Bottom half of a 16 g indoor toy quadcopter. It encloses the cell, carries the motors, stands on the floor and survives falls. Datum: body centre at floor level, nose -y; mm.

- Flight board: underside z 12.5; flanks 11.3 from the centre, arms 8.2 wide, tips radius 5.05 about shafts. Its left flank (+x), like the canopy's, has a hollow front 14.6 wide, radius 12.5 about (23.65, 0).
- Motors: shafts at (±16, ±16), cans 6 diameter, lower ends z 6.45, leads inboard, stall torque 0.6 mN m.
- Cell: 14.6 x 16 x 7, centre (1.6, 1.1), underside z 4.0, protection board to x -9.3; it swells.
- Canopy: a lug outboard of each shaft, radius 5.42, top z 15.05, 36° wide. Four 1.2 screws from below, 15.4 out on the diagonals.
- Guards: collars of 7.82 bore, z 7.3 to 10.2; hooks to radius 3.3 at 0 and ±112° from outboard, undersides z 8.5.
- Lens: 4.8 diameter, axis x 0, z 12.5.
- Charging socket: right side, 4.3 wide, z 9.1 to 12.5.

200,000 a year.

Many small seats in one light piece, at this volume, call for injection moulded ABS. Walls are 0.95 mm. Side openings form from above or below, so the mould needs no slide.

Each motor stands on two ledges in a cup. Four V-shaped ribs, 5.8 mm across, crush on the 6.0 mm can and stop it turning: the stall torque is only 0.2 N at its rim. An inboard duct takes the leads.

The belly's floor lies 0.5 mm under the cell for swelling, and ribs stand 0.25 mm off three sides. Eight feet carry the belly 2.55 mm above the floor.

A loop at each arm's tip hooks over the canopy's lug. Its legs, 4.15 mm long, bend out 0.3 mm at about 2.5 % strain, and its bar clears the lug's top by 0.25 mm.

The cups are 7.9 mm outside, so the guards' collars grip. Three windows in each take the hooks, with 0.08 mm under them.

The part in FreeCAD (millimetres):

```python
"""Lower shell."""

import math

import FreeCAD as App
import Part
from FreeCAD import Vector

PITCH = 32  # between neighbouring shafts
ARM = PITCH / math.sqrt(2)  # centre to shaft
WALL = 0.95
DRAFT = 0.7
SEAM = 12.5  # rim of the lower shell, underside of the flight board, axis of the camera
WAIST, ARM_HALF, FLANK_FULL, POD_R = 11.3, 4.1, 7, 5.05  # the cross at the seam
POD_BLEND = 3  # radius between an arm and its pod
BAY_X = 11.15
BAY_R = 12.5
BAY_W = 14.6
ROTORS = [("front left", -45, -1, 127), ("rear left", 45, 1, 48), ("rear right", 135, -1, 126), ("front right", 225, 1, 38)]
POD_TOP = 19.6
BARREL_D, BARREL_BORE, BARREL_FRONT, BARREL_FLARE = 6.9, 5, -13.8, 1
SCREW_AT = 15.4
TRAY_BOTTOM, TRAY_TAPER = 10.2, 0.3
BELLY_BOTTOM, BELLY_CHAMFER = 2.55, 1.3  # the cell has 0.5 under it to swell into
BELLY_DRAFT, BELLY_CORNER = 2, 2.2
BELLY_X, BELLY_Y, BELLY_FRONT_HALF, BELLY_SIDE_HALF = 11.5, 11.7, 8.9, 6.8
CUP_R, CUP_BOTTOM = 3.95, 4.1
CUP_SEAT_D, CUP_RIB_D, CUP_RIB_ANGLE, CUP_VENT_D, LEDGE_R = 6.04, 5.8, 60, 2.4, 2.2  # only the ribs' edges grip the can
DUCT_ANGLE, DUCT_W, DUCT_R_LOW, DUCT_R_HIGH = 114, 7.5, 4.7, 5.5  # carries the motor leads up the cup, and keys the guard's collar
FOOT_W, FOOT_TIP_W, FOOT_T, FOOT_AT = 3.5, 2.3, 1.5, 3.2
LOOP_IN, LOOP_OUT, LOOP_BAR, LOOP_TOP, LOOP_CORNER, LOOP_ANGLE, LOOP_WINDOW_ANGLE = 5.1, 6.05, 15.3, 16.3, 1.2, 82, 44
LOOP_ROOT = TRAY_BOTTOM + WALL  # the legs spring from the tray's floor
VENT_W, VENT_TOP, NOSE_VENTS, NOSE_VENT_BACK, SIDE_VENT, SIDE_VENT_BACK = 2.6, 8, (-2.2, 4.9), -7.6, 1.8, 9.3
FLOOR_VENTS, FLOOR_VENT_W, FLOOR_VENT_L, FLOOR_VENT_PITCH = 4, 1.4, 9, 3.6
CRADLE_TOP, CRADLE_RIB_T, CRADLE_PLAY = 9, 1.1, 0.25  # ribs round the cell
FRONT_RIBS, REAR_RIBS, SIDE_RIBS = (-4.9, 1.35, 7.6), (-4, 1.35, 6), (-3, 5)  # along their walls
BOSS_D, SCREW_SEAT, HEAD_ROOM_D, SHANK_ROOM_D = 4.45, SEAM - WALL, 2.6, 1.5
COLLAR_BOTTOM = 7.3
HOOK_HEADINGS = (0, 112, -112)
HOOK_BOTTOM = 8.5
HOOK_ANGLE = 15
HOOK_PLAY = 0.08
MOTOR_L = 12
MOTOR_PLAY = 0.2  # under the cap, so that a long can never holds the shells apart
MOTOR_TOP = POD_TOP - WALL - MOTOR_PLAY
MOTOR_BOTTOM = MOTOR_TOP - MOTOR_L
SOCKET_W = 4.3
SOCKET_H = 3.4
SOCKET_PLAY = 0.25  # in its window
CELL_W = 16
CELL_L = 14.6
CELL_AT = (1.6, 1.1)
UP = Vector(0, 0, 1)


def polar(r, angle):
    return r * math.cos(math.radians(angle)), r * math.sin(math.radians(angle))


def location(x, y, heading=0):
    return App.Placement(Vector(x, y, 0), App.Rotation(UP, heading))


PODS = [location(*polar(ARM, heading), heading) for _, heading, _, _ in ROTORS]  # +x points outboard
SCREWS = [polar(SCREW_AT, heading) for _, heading, _, _ in ROTORS]
FEET = [(0, way * (FOOT_AT - 0.15)) for way in (1, -1)]  # from a shaft


def polygon(points):
    return Part.makePolygon(points + points[:1])


def outline(points, radii, inset=0):
    """A closed wire with its corners rounded to the radii; with an inset, the rounded outline is drawn in by that much."""
    corners = []
    for k, (corner, radius) in enumerate(zip(points, radii)):
        if radius == 0:
            corners.append([corner])
            continue
        back = (points[k - 1] - corner).normalize()
        ahead = (points[(k + 1) % len(points)] - corner).normalize()
        middle = (back + ahead).normalize()
        half = back.getAngle(ahead) / 2
        centre = corner + middle * (radius / math.sin(half))
        reach = radius / math.tan(half)
        arc = [corner + back * reach, centre - middle * radius, corner + ahead * reach]
        corners.append([centre + (point - centre) * ((radius - inset) / radius) for point in arc])
    edges = []
    for k, corner in enumerate(corners):
        edges.append(Part.LineSegment(corners[k - 1][-1], corner[0]).toShape())
        if len(corner) == 3:
            edges.append(Part.Arc(*corner).toShape())
    return Part.Wire(edges)


def trimmed(shape, base, normal):
    """What lies behind the plane through the base point."""
    beyond = Part.makeBox(80, 80, 40, Vector(-40, -40, 0))
    return shape.cut(beyond.transformed(App.Placement(base, App.Rotation(UP, normal)).toMatrix()))


def turned(profile, angle=360, heading=0):
    """A profile of (radius, height) turned through that angle about z, centred on the heading."""
    face = Part.Face(polygon([Vector(r, 0, z) for r, z in profile]))
    return face.revolve(Vector(), UP, angle).rotated(Vector(), UP, heading - angle / 2)


def sector(profile, angle, heading=0, lean=1):
    """A part of a ring whose two ends have draft: it narrows upward (1) or downward (-1) from its full angle."""
    base = Vector(0, 0, (min if lean > 0 else max)(z for _, z in profile))
    piece = turned(profile, angle + 4, heading)
    for way in (1, -1):
        piece = trimmed(piece, base, Vector(*polar(1, heading + way * (angle / 2 + 90)), lean * math.tan(math.radians(DRAFT))))
    return piece


def at_pods(shape):
    return [shape.transformed(pod.toMatrix()) for pod in PODS]


def cross(z, waist, half, full, pod_r):
    """A level section of the four-armed body: hollow flanks that run out into straight arms, blended into round pods."""
    side = half * math.sqrt(2)
    reach = math.sqrt((pod_r + POD_BLEND) ** 2 - (half + POD_BLEND) ** 2)  # from the shaft back to where the blend begins
    steps = [-1, -0.8, -0.63, -0.48, -0.34, -0.18, 0, 0.18, 0.34, 0.48, 0.63, 0.8, 1]
    end = (ARM - reach - half) / math.sqrt(2)
    rise = lambda x: ((waist - side) ** full + abs(x) ** full) ** (1 / full)
    flank = [Vector(end * s, side + rise(end * s) - (rise(end) - end) * s ** 4, z) for s in steps]
    on_pod = lambda x, y: Vector((ARM + x - y) / math.sqrt(2), (ARM + x + y) / math.sqrt(2), z)
    share = pod_r / (pod_r + POD_BLEND)
    meet = [on_pod(-reach * share, way * (half + POD_BLEND) * share) for way in (1, -1)]
    dx, dy = polar(POD_BLEND, -45 - math.degrees(math.atan2(half + POD_BLEND, reach)) / 2)
    blend = [on_pod(dx - reach, way * (half + POD_BLEND + dy)) for way in (1, -1)]  # halfway along each blend
    spline = Part.BSplineCurve()
    spline.interpolate(Points=flank, Parameters=[float(s) for s in steps],
                       InitialTangent=Vector(end, -end, 0), FinalTangent=Vector(end, end, 0))
    quarter = [spline.toShape(),
               Part.Arc(flank[-1], blend[0], meet[0]).toShape(),
               Part.Arc(meet[0], on_pod(pod_r, 0), meet[1]).toShape(),
               Part.Arc(meet[1], blend[1], on_pod(-reach, -half)).toShape()]
    return Part.Wire([edge.rotated(Vector(), UP, -90 * k) for k in range(4) for edge in quarter])


def half_barrel():
    """The lower half of the tube round the lens, flared where it grows out of the nose."""
    r, neck, root = BARREL_D / 2, BARREL_FRONT + 1.5, -WAIST + 1.1
    points = [(0, BARREL_FRONT), (r - 0.03, BARREL_FRONT), (r, neck), (r + BARREL_FLARE, root), (0, root)]
    profile = outline([Vector(x, y, SEAM) for x, y in points], [0, 0.3, 3, 0, 0])
    return Part.Face(profile).revolve(Vector(0, 0, SEAM), Vector(0, 1, 0), 180)


def lens_bore():
    return Part.makeCylinder(BARREL_BORE / 2, 6, Vector(0, BARREL_FRONT - 1, SEAM), Vector(0, 1, 0))


def window(width, mouth, end, heading):
    """A notch through the flank at that heading, from its open mouth to its closed end, with draft on its jambs."""
    points = [(-width / 2 - 0.15, mouth), (width / 2 + 0.15, mouth), (width / 2, end), (-width / 2, end)]
    profile = Part.Face(polygon([Vector(WAIST - 2.2, y, z) for y, z in points]))
    return profile.extrude(Vector(4.4, 0, 0)).rotated(Vector(), UP, heading)


def bay():
    """The upright, hollow front of the left flank, which ends in a step at each arm. It narrows downward."""
    slope = math.tan(math.radians(DRAFT))
    shoulder = (BAY_R + slope * (SEAM - TRAY_BOTTOM), TRAY_BOTTOM)
    front = turned([(BAY_R, SEAM), shoulder, (BAY_R + 2.4, TRAY_BOTTOM), (BAY_R + 2.4, SEAM)], 90, 180)
    front = front.translated(Vector(BAY_X + BAY_R, 0, 0))
    for way in (1, -1):
        front = trimmed(front, Vector(0, way * BAY_W / 2, SEAM), Vector(0, way, -slope))
    return front


def belly(wall):
    """The eight-sided box for the cell; with a wall, the room inside it."""
    corners = [(BELLY_FRONT_HALF, -BELLY_Y), (BELLY_X, -BELLY_SIDE_HALF), (BELLY_X, BELLY_SIDE_HALF), (BELLY_FRONT_HALF, BELLY_Y)]
    corners += [(-x, -y) for x, y in corners]
    slope = math.tan(math.radians(BELLY_DRAFT))
    chamfer = BELLY_CHAMFER - wall * (2 - math.sqrt(2))
    bottom = BELLY_BOTTOM + wall
    shoulder = bottom + chamfer * math.cos(math.radians(BELLY_DRAFT))
    levels = [(SEAM, wall), (shoulder, wall + slope * (SEAM - shoulder)), (bottom, wall + slope * (SEAM - bottom) + chamfer)]
    return Part.makeLoft([outline([Vector(x, y, z) for x, y in corners], [BELLY_CORNER] * 8, inset) for z, inset in levels], True, True)


def cradle():
    """Round-nosed ribs that stand from the belly's walls to the cell, and keep it off the camera"""
    (x, y), reach = CELL_AT, 5
    front, rear, side = y - CELL_W / 2 - CRADLE_PLAY, y + CELL_W / 2 + CRADLE_PLAY, x + CELL_L / 2 + CRADLE_PLAY
    noses = [location(at, front, -90) for at in FRONT_RIBS] + [location(at, rear, 90) for at in REAR_RIBS] + [location(side, at) for at in SIDE_RIBS]
    corners = [(0, -CRADLE_RIB_T / 2), (reach, -CRADLE_RIB_T / 2), (reach, CRADLE_RIB_T / 2), (0, CRADLE_RIB_T / 2)]
    levels = [(BELLY_BOTTOM, 0), (CRADLE_TOP, (CRADLE_TOP - BELLY_BOTTOM) * math.tan(math.radians(DRAFT)))]
    rib = Part.makeLoft([outline([Vector(u, v, z) for u, v in corners], [0.3] * 4, inset) for z, inset in levels], True, True)
    room = belly(WALL / 2)
    return [rib.transformed(nose.toMatrix()).common(room) for nose in noses]


def tray(wall):
    """The shallow cross under the flight board; with a wall, the room inside it."""
    levels = [(TRAY_BOTTOM + wall, wall + TRAY_TAPER), (SEAM, wall)]
    return Part.makeLoft([cross(z, WAIST - inset, ARM_HALF - inset, FLANK_FULL, POD_R - inset) for z, inset in levels], True)


def foot():
    top = CUP_BOTTOM + 0.6
    sections = []
    for width, thickness, z in ((FOOT_TIP_W, FOOT_T - 0.3, 0), (FOOT_W, FOOT_T, top)):
        corners = [Vector(x * width / 2, y * thickness / 2, z) for x, y in ((-1, -1), (1, -1), (1, 1), (-1, 1))]
        sections.append(outline(corners, [0.55] * 4))
    leg = Part.makeLoft(sections, True)
    return leg.makeFillet(0.5, [edge for edge in leg.Edges if edge.CenterOfMass.z < 0.01])


def duct():
    """The bulge on a cup's inner side, no wider than the arm above it."""
    bulge = sector([(3, CUP_BOTTOM), (DUCT_R_LOW - 0.4, CUP_BOTTOM), (DUCT_R_LOW, CUP_BOTTOM + 0.6), (DUCT_R_HIGH, TRAY_BOTTOM), (3, TRAY_BOTTOM)], DUCT_ANGLE, 180, -1)
    for way in (1, -1):
        bulge = trimmed(bulge, Vector(0, way * DUCT_W / 2, TRAY_BOTTOM), Vector(0, way, -math.tan(math.radians(DRAFT))))
    return bulge


def loop():
    """Two legs that spring from the tray's floor, and a round-cornered bar with a lead-in for the lug."""
    hasp = sector([(POD_R - 0.6, TRAY_BOTTOM + 0.03), (LOOP_OUT - 0.6, TRAY_BOTTOM + 0.05), (LOOP_OUT - 0.15, LOOP_ROOT - 0.55), (LOOP_OUT, LOOP_ROOT), (LOOP_OUT + 0.01, SEAM),
                   (LOOP_OUT - 0.01, LOOP_TOP), (LOOP_IN + 0.28, LOOP_TOP), (LOOP_IN + 0.03, LOOP_BAR + 0.5), (LOOP_IN - 0.02, LOOP_ROOT + 0.35), (LOOP_IN - 0.1, LOOP_ROOT + 0.1),
                   (LOOP_IN - 0.35, LOOP_ROOT), (POD_R - 0.6, LOOP_ROOT)], LOOP_ANGLE)
    hasp = hasp.cut(sector([(CUP_R + 0.2, TRAY_BOTTOM), (LOOP_OUT + 1, TRAY_BOTTOM), (LOOP_OUT + 1, LOOP_BAR), (CUP_R + 0.2, LOOP_BAR)], LOOP_WINDOW_ANGLE))
    for way in (1, -1):
        corner = Part.makeBox(LOOP_OUT + 1, 2 * LOOP_CORNER, 2 * LOOP_CORNER, Vector(0, -LOOP_CORNER, LOOP_TOP - LOOP_CORNER))
        corner = corner.cut(Part.makeCylinder(LOOP_CORNER, LOOP_OUT + 3, Vector(-1, -way * LOOP_CORNER, LOOP_TOP + 0.02 - LOOP_CORNER), Vector(1, 0, 0)))
        hasp = hasp.cut(corner.rotated(Vector(), UP, way * LOOP_ANGLE / 2))
    return hasp


def lower_pod():
    """The cup with its duct and two feet, and the loop over the arm's tip."""
    top = TRAY_BOTTOM + WALL / 2
    points = [(0, CUP_BOTTOM), (CUP_R - 0.06, CUP_BOTTOM), (CUP_R, COLLAR_BOTTOM), (CUP_R, top), (0, top)]
    profile = outline([Vector(-r, 0, z) for r, z in points], [0, 0.5, 0, 0, 0])
    cup = Part.Face(profile).revolve(Vector(), UP, 360)
    leg = foot()
    return cup.fuse([duct(), *[leg.translated(Vector(x, y, 0)) for x, y in FEET], loop()])


def leg_reliefs():
    """The tray's wall is open behind each leg of a loop, so that the leg can bend over its whole length"""
    leg = (LOOP_ANGLE - LOOP_WINDOW_ANGLE) / 2
    profile = [(POD_R - WALL - 0.5, LOOP_ROOT), (LOOP_IN + 0.15, LOOP_ROOT), (LOOP_IN + 0.2, SEAM + 0.5), (POD_R - WALL - 0.5, SEAM + 0.5)]
    return [relief for way in (1, -1) for relief in at_pods(sector(profile, leg + 4, way * (LOOP_ANGLE - leg) / 2, -1))]


def crush_rib(heading):
    """A V-shaped rib, ramped at its top. The can flattens its edge, so that the cup's wall is spared"""
    rib, flank = CUP_RIB_D / 2, math.tan(math.radians(CUP_RIB_ANGLE / 2))
    sections = []
    for edge, z in ((rib - 0.02, CUP_BOTTOM + WALL), (rib + 0.02, MOTOR_BOTTOM + 2.2), (CUP_SEAT_D / 2 + 0.05, MOTOR_BOTTOM + 3)):
        sections.append(polygon([Vector(edge, 0, z), *[Vector(CUP_R, way * (CUP_R - edge) * flank, z) for way in (-1, 1)]]))
    return Part.makeLoft(sections, True, True).rotated(Vector(), UP, heading)


def motor_cup():
    """The room in a cup: a seat with four crush ribs that grip the can, two ledges for its rim, and the way for its leads"""
    floor, seat, top = CUP_BOTTOM + WALL, CUP_SEAT_D / 2, TRAY_BOTTOM + WALL + 0.1
    room = turned([(0, CUP_BOTTOM - 1), (CUP_VENT_D / 2 - 0.03, CUP_BOTTOM - 1), (CUP_VENT_D / 2, floor), (seat - 0.07, floor), (seat, MOTOR_BOTTOM), (seat + 0.03, MOTOR_BOTTOM + 3),
                   (seat + 0.08, top), (0, top)])
    room = room.fuse(sector([(2, floor), (DUCT_R_LOW - WALL + 0.03, floor), (DUCT_R_HIGH - WALL + 0.13, top), (2, top)], DUCT_ANGLE - 44, 180, -1))
    ledge = [(LEDGE_R, floor), (CUP_R, floor), (CUP_R, MOTOR_BOTTOM), (LEDGE_R + 0.1, MOTOR_BOTTOM)]
    room = room.cut([sector(ledge, 30, heading) for heading in (90, -90)])
    return room.cut([crush_rib(heading) for heading in (45, 130, -130, -45)])


def hook_windows():
    """Three in each cup, behind the guard's collar: its hooks stand on their sills and catch behind their jambs"""
    sill, top = HOOK_BOTTOM - HOOK_PLAY, SEAM + 0.1
    profile = [(2, sill), (CUP_R + 0.01, sill), (CUP_R + 0.06, top), (2, top)]
    return [slot for heading in HOOK_HEADINGS for slot in at_pods(sector(profile, HOOK_ANGLE + 5, heading, -1))]


def belly_vents():
    """Notches in the belly's lower edge: two under the camera and one in the left side."""
    bottom = BELLY_BOTTOM - 1
    sections = []
    for z, grow in ((VENT_TOP, 0), (bottom, (VENT_TOP - bottom) * math.tan(math.radians(1)))):
        half = VENT_W / 2 + grow
        sections.append(polygon([Vector(-half, -6 - grow, z), Vector(half, -6 - grow, z), Vector(half, grow, z), Vector(-half, grow, z)]))
    vent = Part.makeLoft(sections, True, True)
    places = [location(x, NOSE_VENT_BACK) for x in NOSE_VENTS] + [location(SIDE_VENT_BACK, SIDE_VENT, 90)]
    return [vent.transformed(place.toMatrix()) for place in places]


def floor_vents():
    """A row of slots through the belly's floor, which widen upward."""
    bottom, height, half = BELLY_BOTTOM - 0.1, WALL + 0.2, (FLOOR_VENT_L - FLOOR_VENT_W) / 2
    sections = []
    for z, r in ((bottom, FLOOR_VENT_W / 2), (bottom + height, FLOOR_VENT_W / 2 + height * math.tan(math.radians(1)))):
        sections.append(Part.Wire([
            Part.Arc(Vector(r, half, z), Vector(0, half + r, z), Vector(-r, half, z)).toShape(),
            Part.LineSegment(Vector(-r, half, z), Vector(-r, -half, z)).toShape(),
            Part.Arc(Vector(-r, -half, z), Vector(0, -half - r, z), Vector(r, -half, z)).toShape(),
            Part.LineSegment(Vector(r, -half, z), Vector(r, half, z)).toShape()]))
    slot = Part.makeLoft(sections, True, True)
    return [slot.translated(Vector((k - (FLOOR_VENTS - 1) / 2) * FLOOR_VENT_PITCH, 0, 0)) for k in range(FLOOR_VENTS)]


def socket_window():
    return window(SOCKET_W + 2 * SOCKET_PLAY, SEAM + 1, SEAM - SOCKET_H - SOCKET_PLAY, 180)


def make_lower_shell():
    shank, head = SHANK_ROOM_D / 2, HEAD_ROOM_D / 2
    shell = tray(0).cut(leg_reliefs())
    shell = shell.fuse([belly(0), *at_pods(lower_pod())])
    shell = shell.fuse([half_barrel(), bay()])
    shell = shell.cut([tray(WALL), belly(WALL), *at_pods(motor_cup())])
    shell = shell.fuse(cradle())
    shell = shell.cut([lens_bore(), socket_window(), *belly_vents(), *hook_windows()])
    shell = shell.cut(floor_vents())
    # bosses, sunk from below for the screw heads
    boss = turned([(0, TRAY_BOTTOM + WALL / 2), (BOSS_D / 2 + 0.04, TRAY_BOTTOM + WALL / 2), (BOSS_D / 2, SEAM), (0, SEAM)])
    hole = turned([(0, TRAY_BOTTOM), (head + 0.03, TRAY_BOTTOM), (head, SCREW_SEAT), (shank + 0.01, SCREW_SEAT), (shank, SEAM), (0, SEAM)])
    shell = shell.fuse([boss.translated(Vector(x, y, 0)) for x, y in SCREWS])
    shell = shell.cut([hole.translated(Vector(x, y, 0)) for x, y in SCREWS])
    return shell.removeSplitter()


result = make_lower_shell()
Part.show(result)
```
